Four of these hang a drone's plastic liquid tank from the bars of its frame. The datum is where the bar's upright outer face, extended down, meets the level of the tank's threaded inserts.

- Bar: an M5 bolt passes through it 16 mm above the datum.
- Tank: two M5 inserts open upwards, 17 mm outward from the bar's face and 14 mm to each side. Their places vary by a few tenths of a millimetre, because the tank shrinks after moulding.
- A frame fitting, 24 mm long, is clamped over this piece by the same M5 bolt. It starts 6 mm above the datum, leaves a 3 mm gap to the bar up to 25.3 mm, and reaches 12 mm outward.
- Load: 150 N downwards at the inserts, when the full drone climbs at 2 g.
- Spray and washing water.

12,000 a year.

One upright face and one level face make an angle, so I saw this from a 25 × 25 × 3 mm extrusion in 6061-T6, drill it and anodise it. The upright leg fills the 3 mm gap, and at 25 mm high it stays 0.3 mm below the gap's end.

A length of 44 mm puts 8 mm of metal beyond each insert's axis. The load acts 15.5 mm from the middle of the upright leg, so it bends that leg with 2.3 N m just under the clamped fitting. The fitting holds only the middle 24 mm of the leg, so I count no more than that: over 24 × 3² / 6 = 36 mm³ it is 65 MPa, about a quarter of the stress at which 6061-T6 yields. A 2 mm radius in the inner corner eases the turn.

The two tank holes are 6.6 mm for M5 screws. That lets each screw move 0.8 mm in any direction to find its insert. The bar's hole is 5.5 mm, since that bolt fixes the piece's place.

The part in CadQuery (millimetres):

```python
"""Tank lug."""

import cadquery as cq

CLEAR = {3: 3.4, 4: 4.5, 5: 5.5, 6: 6.6}  # ISO 273 medium
SIDE_BAR_Z = 385
HUMP = 368
TANK_LUG_SIDE, TANK_LUG_T, TANK_LUG_L, TANK_LUG_SCREWS = 25, 3, 44, ((17, 14), (17, -14))

# corners (x, z, radius)
TANK_LUG = [(0, 0, 0.5), (TANK_LUG_SIDE, 0, 0.5), (TANK_LUG_SIDE, TANK_LUG_T, 1), (TANK_LUG_T, TANK_LUG_T, 2), (TANK_LUG_T, TANK_LUG_SIDE, 1), (0, TANK_LUG_SIDE, 0.5)]

lug = cq.Workplane("XZ").polyline([(x, z) for x, z, _ in TANK_LUG]).close().extrude(TANK_LUG_L / 2, both=True)
for x, z, radius in TANK_LUG:
    lug = lug.edges(cq.selectors.NearestToPointSelector((x, 0, z))).fillet(radius)

side_hole = cq.Workplane("YZ").center(0, SIDE_BAR_Z - HUMP - 1).circle(CLEAR[5] / 2).extrude(TANK_LUG_T)
screw_holes = cq.Workplane("XY").pushPoints(TANK_LUG_SCREWS).circle(CLEAR[6] / 2).extrude(TANK_LUG_T)

result = lug.cut(side_hole).cut(screw_holes)
```
